- Upright shaft that carries and turns a gimbal's yoke. Heights are from the upper bearing's top face, up positive.
- Two 6001 bearings (12 x 28 x 8) at 0 to -8 and -21 to -29, with a loose spacer between.
- Motor rotor hub, bore 12 with a 4 mm keyway, from -29 to -69. An M12 x 1 nut, 6 high, sits below it and clamps the whole stack upward.
- A fixed cover with a 20 mm bore has its top at +4.4.
- The turning head above has a 34 mm recess with its floor at +9.5 and four M3 threads on a 26 mm circle. Its rim is at +6.
- A slip ring below has a 5 mm stub reaching up to -77, driven through a silicone hose 7 mm outside and 6 long. Its leads, a 3.5 mm bundle, must rise to the head. The fixed plate that carries the slip ring lies from -82 to -88 and has a 13 mm hole for the shaft's end.
- 3 N m peak, 63 rpm, 40 N weight, 25 N sideways at +220.
- 10 a year.

Everything is round about one axis, so the spindle is turned from 303, which cuts freely and needs no coating on its bearing seats.

A 12 mm journal runs up to a 16 mm shoulder at the upper bearing's top face. The one nut pulls hub, spacer and both inner rings against it. Above, a 34 mm flange, 4 mm thick, fits the head's recess as a pilot. Its four screws are countersunk from below, because only 1.1 mm separates the flange from the fixed cover.

A 5 mm bore passes the leads. It widens to 7 mm for the last 7 mm, and the drive hose stands on that step.

The keyway is 4 mm wide, 2.5 deep and 16 long, and leaves 1 mm of wall over the bore. Counted as a 9.5 mm tube, the shaft sees about 19 MPa at 3 N m. The side load adds 5.5 N m of bending at the upper bearing, or 33 MPa.

The model, in CadQuery:

```python
"""Yaw spindle. One nut clamps the keyed rotor hub, the spacer and both bearings against its shoulder.

The model's z = 0 is the spindle's lower end, 83 mm below the upper bearing's top face. Names that end in _Z are heights above the floor.
"""

import math
import cadquery as cq

PLATE, BAR = 3, 6  # the two sheet thicknesses
EDGE, LEAD = 0.3, 0.5  # broken edge; lead-in of seats and spigots
SLIP = 0.02
CLEAR = {2.5: 2.9, 3: 3.4, 4: 4.5, 5: 5.5, 6: 6.6}  # clearance holes
SINK_D = 6.9  # countersink for ISO 10642 M3
B6001 = (12, 28, 8)
WAVE = 1.4
POST_L, LEG_L, POST_Z = 600, 120, 63
LOW_Z, TOP_Z = POST_Z + LEG_L, POST_Z + POST_L  # undersides of the plates
MID_Z = (LOW_Z + TOP_Z) / 2 + PLATE  # where the three axes meet
HUB_FLANGE_T = 8
HUB_SPIGOT = 2.5
HUB_LIP = 2
BEARING_GAP = 13
SPACER_D = 16
HUB_Z = LOW_Z - HUB_FLANGE_T
HUB_H = HUB_LIP + 2 * B6001[2] + BEARING_GAP + WAVE
HEAD_T = 10
HEAD_RECESS = 3.5
STUB_FLANGE_D, STUB_PCD, WIRE_BORE = 34, 26, 5  # flange and bore of the spindle and the trunnions
SPINDLE_FLANGE_T = 4
YAW_KEY = 4
YAW_KEY_SHAFT = 2.5
MOTOR_60 = dict(od=60, stack=35, ends=4.5, gap_d=43, gap=0.6, bore=33, rim=1.8, slots=18, poles=20)
OVERHANG = 2  # a rotor's magnets beyond the stack
YAW_CASE_L = 51
YAW_STACK_DROP = HUB_SPIGOT + 1 + MOTOR_60["ends"]  # from the housing's underside to the stack
YAW_HUB_TOP = HUB_Z + HUB_LIP
YAW_NUT_ROOM = (27, 7)
YAW_ROTOR_DROP = HUB_LIP + YAW_STACK_DROP - OVERHANG  # from the rotor hub's top down to the rotor
YAW_HUB_L = YAW_ROTOR_DROP + MOTOR_60["stack"] + 2 * OVERHANG
YAW_NUT_Z = YAW_HUB_TOP - YAW_HUB_L + YAW_NUT_ROOM[1]  # the face that the nut bears on
DRIVE_Z = HUB_Z - YAW_CASE_L - BAR  # underside of the slip ring plate, which closes the case
BOW_H = 204
HEAD_Z = MID_Z - BOW_H - HEAD_T
SPINDLE_Z, YAW_KEY_Z = DRIVE_Z + BAR - 1, (YAW_NUT_Z + YAW_HUB_TOP) / 2
SPINDLE_L = HEAD_Z + HEAD_RECESS - SPINDLE_Z
RING_16 = dict(flange=33, body=16, long=24, pcd=25, stub=5, reach=11, sleeve=7)  # capsule slip ring of yaw and pitch
SLEEVE_SEAT = 7  # a drive sleeve stands on a shoulder this deep in its shaft
KEY_L = 16


def polar(radius, *angles):
    return [(radius * math.cos(math.radians(a)), radius * math.sin(math.radians(a))) for a in angles]


def half_section(*corners):
    """The half section of a turned piece. A corner is (diameter, z), or (diameter, z, chamfer)."""
    plain, points = [cq.Vector(c[0] / 2, c[1]) for c in corners], []
    for k, (corner, here) in enumerate(zip(corners, plain)):
        beside = (plain[k - 1], plain[(k + 1) % len(plain)])
        points += [here + (p - here).normalized() * corner[2] for p in beside] if len(corner) > 2 else [here]
    return cq.Workplane("XZ").polyline([(p.x, p.y) for p in points]).close()


STUB_HOLES = polar(STUB_PCD / 2, 0, 90, 180, 270)

seat, shoulder, flange = B6001[0], HUB_Z + HUB_H - WAVE - SPINDLE_Z, SPINDLE_L - SPINDLE_FLANGE_T
pilot, sleeve = STUB_FLANGE_D - SLIP, RING_16["sleeve"]
spindle = half_section(
    (WIRE_BORE, SLEEVE_SEAT), (sleeve, SLEEVE_SEAT), (sleeve, 0, EDGE), (seat, 0, 0.7), (seat, shoulder), (SPACER_D, shoulder),
    (SPACER_D, flange), (pilot, flange, EDGE), (pilot, SPINDLE_L, LEAD), (WIRE_BORE, SPINDLE_L, LEAD),
).revolve(360, (0, 0, 0), (0, 1, 0))
spindle = (
    spindle.copyWorkplane(cq.Workplane(cq.Plane((0, 0, flange), (1, 0, 0), (0, 0, -1))))
    .pushPoints(STUB_HOLES)
    .cskHole(CLEAR[3], SINK_D, 90, SPINDLE_FLANGE_T + 1)
)
keyway = (
    cq.Workplane("YZ")
    .workplane(offset=seat / 2 - YAW_KEY_SHAFT)
    .center(0, YAW_KEY_Z - SPINDLE_Z)
    .slot2D(KEY_L, YAW_KEY, 90)
    .extrude(YAW_KEY)
)

result = spindle.cut(keyway)
```
